On each end of a 22 mm shaft, a parking leg sits outboard of a plastic bearing whose flange is 40 mm across. The leg is a round tube of 42.4 mm, upright to the shaft. The gap from the flange's face to the leg's side is 37.8 mm, and something must fill it so that the shaft can't wander endways, while the legs still swing freely by hand. A sideways bump may push with 1.5 kN. Twenty a year.

All it does is keep a distance, so a sawn piece of tube is enough. I use 25 x 1.2 mm in 304: its 22.6 mm bore slips over the shaft, and it needs no plating that would rub off against the bearing.

The length is what matters. At 37.2 mm it leaves 0.6 mm of end play on this side, enough for the legs to swing with paint on them and little enough not to feel loose.

The wall has about 90 mm² of section, so a 1.5 kN bump gives 17 MPa on average. One end lies wholly on the 40 mm flange; the other touches the round leg at two spots only, which may bed in after a hard bump. After sawing it is tumbled, so no burr cuts into the plastic.

The part in FreeCAD (millimetres):

```python
"""Spacer. Lies on the shaft between leg and pivot bush, and sets the end play."""

import FreeCAD as App
import Part
from FreeCAD import Vector

LEG_Y = 238
PIPE = 42.4
PIVOT_L = 350
PIVOT_FLANGE_T = 4
SPACER_D = 25
SPACER_WALL = 1.2
END_PLAY = 0.6
SPACER_L = LEG_Y - (PIVOT_L + PIPE) / 2 - PIVOT_FLANGE_T - END_PLAY

outside = Part.makeCylinder(SPACER_D / 2, SPACER_L)
inside = Part.makeCylinder(SPACER_D / 2 - SPACER_WALL, SPACER_L)
spacer = outside.cut(inside)

result = spacer
Part.show(result)
```
